In a clockwork toy, this gear takes the drive from the crankshaft to the speed brake, which must turn three times as fast.

The crankshaft is 2.2 mm thick, with a knurl 2.34 mm over its crests. The knurl ends at the side of a steel pinion of 4.7 mm diameter. Take that side as the datum and measure along the shaft, away from the pinion. The brake's own pinion has 9 teeth, module 0.4, 20°, with a profile shift of +0.4. It lies from 1.35 to 3.15 mm, on an axis 7.16 mm away. From 0.15 to 1.35 mm a star wheel on that same axis sweeps to within 2.5 mm of the crankshaft's axis. The motor's side plate is at 3.3 mm.

Speed is 67 to 81 rpm. Torque is at most 11 N·mm, if the brake is held. It runs indoors and should be quiet. We need 50,000 a year.

Three to one on a 9-tooth pinion means 27 teeth. Their pitch radius is 5.4 mm, so 11 N·mm is a tooth force of only 2 N. Acetal carries that on a 1 mm face, runs quietly on the mating pinion, and comes out of the mould with its teeth finished.

The profile shift is −0.4, to match the pinion's +0.4, and the teeth are thinned by 0.1 mm for backlash.

A hub fixes the wheel's place: it is 1.9 mm long and is pressed along the knurl until it meets the steel pinion. That puts the teeth from 1.9 to 2.9 mm, inside the length of the brake's pinion and 0.4 mm off the plate. At 4.4 mm across, the hub stays 0.3 mm clear of the star. The 2.28 mm bore grips the knurl by 0.06 mm, and a small chamfer leads it on. A 0.3 mm round joins hub and wheel.

The part in FreeCAD (millimetres):

```python
"""Second wheel. Pressed on the knurl until its hub meets the steel pinion.

Z = 0 is the toothed end, 2.9 mm from the brief's datum, and Z runs toward the steel pinion: the hub's end, at Z = 2.9, lies on the datum.
PINION_AT and SECOND_AT count along the shaft from midway between the motor's side plates.
"""

import math
import FreeCAD as App
import Part
from FreeCAD import Vector

MODULE, SHIFT, BACKLASH = 0.4, 0.4, 0.1
SECOND_TEETH = 27
WHEEL_BORE = 2.28
BORE_LEAD = 0.15
PINION_AT = -2.1
SECOND_AT, SECOND_W, HUB_D = -5, 1, 4.4
SECOND_HUB = PINION_AT - SECOND_AT - SECOND_W
ROOT_R = 0.3


def way(angle):
    return Vector(math.cos(math.radians(angle)), math.sin(math.radians(angle)), 0)


def gear(teeth, shift, backlash=0.0):
    """Involute teeth of 20 degrees; one is centred on X."""
    pressure, pitch = math.radians(20), MODULE * teeth / 2
    base, root, tip = pitch * math.cos(pressure), pitch + MODULE * (shift - 1.25), pitch + MODULE * (shift + 1)

    def involute(r):
        a = math.acos(min(base / r, 1))
        return math.tan(a) - a

    def half(r):
        return math.degrees((MODULE * (math.pi / 2 + 2 * shift * math.tan(pressure)) - backlash) / (2 * pitch) + involute(pitch) - involute(r))

    start = max(base, root)
    middle, step = start + 0.4 * (tip - start), 360 / teeth
    edges = []
    for k in range(teeth):
        def at(r, angle):
            return way(k * step + angle) * r

        rise = [at(r, -half(r)) for r in (start, middle, tip)]
        fall = [at(r, half(r)) for r in (tip, middle, start)]
        root_arc = [at(root, a) for a in (half(start), step / 2, step - half(start))]
        if start > root:
            edges.append(Part.LineSegment(at(root, -half(start)), rise[0]).toShape())
        edges.append(Part.Arc(*rise).toShape())
        edges.append(Part.Arc(rise[2], at(tip, 0), fall[0]).toShape())
        edges.append(Part.Arc(*fall).toShape())
        if start > root:
            edges.append(Part.LineSegment(fall[2], root_arc[0]).toShape())
        edges.append(Part.Arc(*root_arc).toShape())
    return Part.Face(Part.Wire(edges))


def hub_root(part, z, d):
    """The round edge nearest to height z and diameter d: the hub's root, or the mouth of the bore."""
    circles = [e for e in part.Edges if isinstance(e.Curve, Part.Circle)]
    return min(circles, key=lambda e: abs(e.Curve.Center.z - z) + abs(e.Curve.Radius - d / 2))


part = gear(SECOND_TEETH, -SHIFT, BACKLASH).extrude(Vector(0, 0, SECOND_W))
hub_end = HUB_D / 2 - SECOND_HUB * math.tan(math.radians(1))
hub = Part.makeCone(HUB_D / 2, hub_end, SECOND_HUB, Vector(0, 0, SECOND_W))
part = part.fuse(hub).removeSplitter()
part = part.makeFillet(ROOT_R, [hub_root(part, SECOND_W, HUB_D)])
part = part.cut(Part.makeCylinder(WHEEL_BORE / 2, 20, Vector(0, 0, -10)))
part = part.makeChamfer(BORE_LEAD, [hub_root(part, SECOND_W + SECOND_HUB, WHEEL_BORE)])

result = part
Part.show(result)
```
